At the end of a collating line the products run against two cross rods, and eyes on a third rod report that each row has arrived. A bracket at each end holds all three. With four brackets to a packing line, that is 160 a year.

Datum: the belt's surface, and the axis of the post that carries the bracket; upstream is negative. The bracket sits on the outside of the post, held by two M6 screws at heights 78 and 108 under a clamp block 70 x 60.

The rods are 12 mm thick with M6 threads in their ends. The stop rods sit at −255, at heights 19 and 79. The eyes' rod sits at −235, height 166.

The belt can push the queue with 360 N at most, shared by the two brackets. If products tilt, all of it may fall on the lower rod.

All three rods and the post meet the bracket square on, so it can be one flat plate. I laser-cut it from 8 mm aluminium.

A bar 52 mm high runs upstream from the post. At its end a column carries the eyes' rod at the top, and a leg 36 mm wide reaches down to the lower stop rod. The leg ends 7 mm above the belt.

With 180 N on the lower rod, the leg bends by 180 x 48 = 8,640 N mm where it leaves the bar, or 5 MPa. At the post the same push turns the plate with about 13 N m, which gives about 5 MPa in the bar at its screw holes. Two clamped M6 screws hold that.

A window, 44 x 73 mm, takes out metal that carries little. All holes are plain 6.6 mm, so the plate can be turned over and serves both sides of the line.

CAD program (CadQuery, mm):

```python
"""Stop frame. x runs from the post's axis, upstream negative; y is the height above the floor, with the belt's surface at y = 899."""

import cadquery as cq

CLEARANCE = {3: 3.4, 4: 4.5, 5: 5.5, 6: 6.6, 8: 9, 10: 11, 12: 13.5, 16: 17.5, 20: 22}
SENSOR_Z = 992
STOP_REACH, STOP_RODS, STOP_EYES = 255, (918, 978), (-235, 1065)  # the two rods meet a product below and above its centre of gravity

STOP_SPOTS = [*((-STOP_REACH, z) for z in STOP_RODS), STOP_EYES]

low, x, foot, top = SENSOR_Z - 26, -STOP_REACH, STOP_RODS[0] - 12, STOP_EYES[1] + 22

window = (
    cq.Workplane("XY")
    .moveTo(x + 58, (low + 26 + top - 22) / 2)
    .rect(44, top - low - 48)
    .extrude(8)
    .edges("|Z")
    .fillet(6)
)

part = (
    cq.Workplane("XY")
    .polyline([(25, low), (25, low + 52), (x + 100, low + 52), (x + 100, top), (x - 18, top), (x - 18, foot), (x + 18, foot), (x + 18, low)])
    .close()
    .extrude(8)
    .edges("|Z and (not >X)")
    .fillet(8)
    .edges("|Z and >X")
    .fillet(6)
    .cut(window)
    .faces(">Z")
    .workplane(origin=(0, 0, 8))
    .pushPoints(STOP_SPOTS + [(0, SENSOR_Z - 15), (0, SENSOR_Z + 15)])
    .hole(CLEARANCE[6])
)

result = part
```
